Two of these run lengthwise under a palletizer's deck and carry it to the feet. That makes 300 a year.

Take y from the base's front face and heights from the floor. The beam fits between a 6 mm front plate and a cross tube whose face is at y 1,620. The deck's underside is at 192 and the fork pockets' tops are at 112; both get welded to it. Its centre line is 310 from the machine's middle, and nothing may pass 350.

Levelling feet stand below it at y 130 and 1,565. They are set and locked with hexagon keys pushed down through 14 mm holes in the deck. A pallet sensor hangs from the underside on two M4 screws at y 837 and 863, which reach 4 mm in.

Worst load is 3.8 kN near mid-length.

Between the feet the span is 1,435 mm, so 3.8 kN in the middle bends the beam with about 1.4 kNm. An 80 x 80 x 4 square tube in S235 has a section modulus of about 28,000 mm³, which gives roughly 49 MPa. The 80 mm height fills the space between deck and fork pockets, and the closed section also resists twist when one foot stands high.

It is stock tube sawn square to 1,614 mm, so the only work left before welding is drilling and tapping. At each foot a 14 mm hole goes through both the top and the bottom wall, in line with the deck's, to let the keys through. The 4 mm wall gives the sensor's M4 screws one diameter of thread, enough for a light sensor, so no insert or bracket is needed.

The part in build123d (millimetres):

```python
"""Side beam. Its length runs along z, from its front end at z = 0, which is 6 mm behind the base's front face; +y points down, to the sensor's side."""

import math
from functools import cache
from build123d import *

BASE_L = 1620
FRONT_T = 6
BEAM, BEAM_WALL = 80, 4
FOOT_YS = (130, 1565)
KEY_HOLE = 14
PALLET_EYE_Y = 850
PALLET_EYE_PITCH = 26


def outline(*corners):
    """A face in XY through corners (x, y), or (x, y, radius) where one is rounded."""
    face = Face(Wire.make_polygon([c[:2] for c in corners]))
    for x, y, radius in (c for c in corners if len(c) > 2):
        face = face.fillet_2d(radius, [min(face.vertices(), key=lambda v: math.hypot(v.X - x, v.Y - y))])
    return face if face.normal_at().Z > 0 else -face


def half_section(*corners):
    """The half section of a round piece: corners (diameter, z), with a third number for a chamfer, or below zero for a radius."""
    points, drawn = [Vector(c[0] / 2, c[1]) for c in corners], []
    for k, (corner, p) in enumerate(zip(corners, points)):
        size = corner[2] if len(corner) > 2 else 0
        if size > 0:
            drawn += [tuple(p + (q - p).normalized() * size)[:2] for q in (points[k - 1], points[(k + 1) % len(points)])]
        else:
            drawn.append((p.X, p.Y, -size) if size else (p.X, p.Y))
    return Plane.XZ * outline(*drawn)


def hole(*corners):
    """Cuts a hole of this half section at each place, downward from the face."""
    add(Solid.revolve(half_section((0, corners[0][1]), *corners, *([(0, corners[-1][1])] if corners[-1][0] else [])), 360, Axis.Z), mode=Mode.SUBTRACT)


def drilled(d, depth):
    hole((d, 1), (d, -depth))


def frame(origin, x_dir, z_dir):
    return Plane(origin, x_dir, z_dir).location


def box_tube(width, height, wall):
    with BuildSketch() as section:
        RectangleRounded(width, height, 2 * wall)
        RectangleRounded(width - 2 * wall, height - 2 * wall, wall, mode=Mode.SUBTRACT)
    return section.sketch


SIDE_BEAM_L = BASE_L - FRONT_T


@cache
def make_side_beam():
    with BuildPart() as beam:
        extrude(box_tube(BEAM, BEAM, BEAM_WALL), SIDE_BEAM_L)
        with Locations([frame((0, BEAM / 2, PALLET_EYE_Y - FRONT_T + side * PALLET_EYE_PITCH / 2), (1, 0, 0), (0, 1, 0)) for side in (-1, 1)]):
            drilled(4, BEAM_WALL)
        with Locations([frame((0, side * BEAM / 2, y - FRONT_T), (1, 0, 0), (0, side, 0)) for side in (-1, 1) for y in FOOT_YS]):
            drilled(KEY_HOLE, BEAM_WALL)
    return beam.part


result = make_side_beam()
```
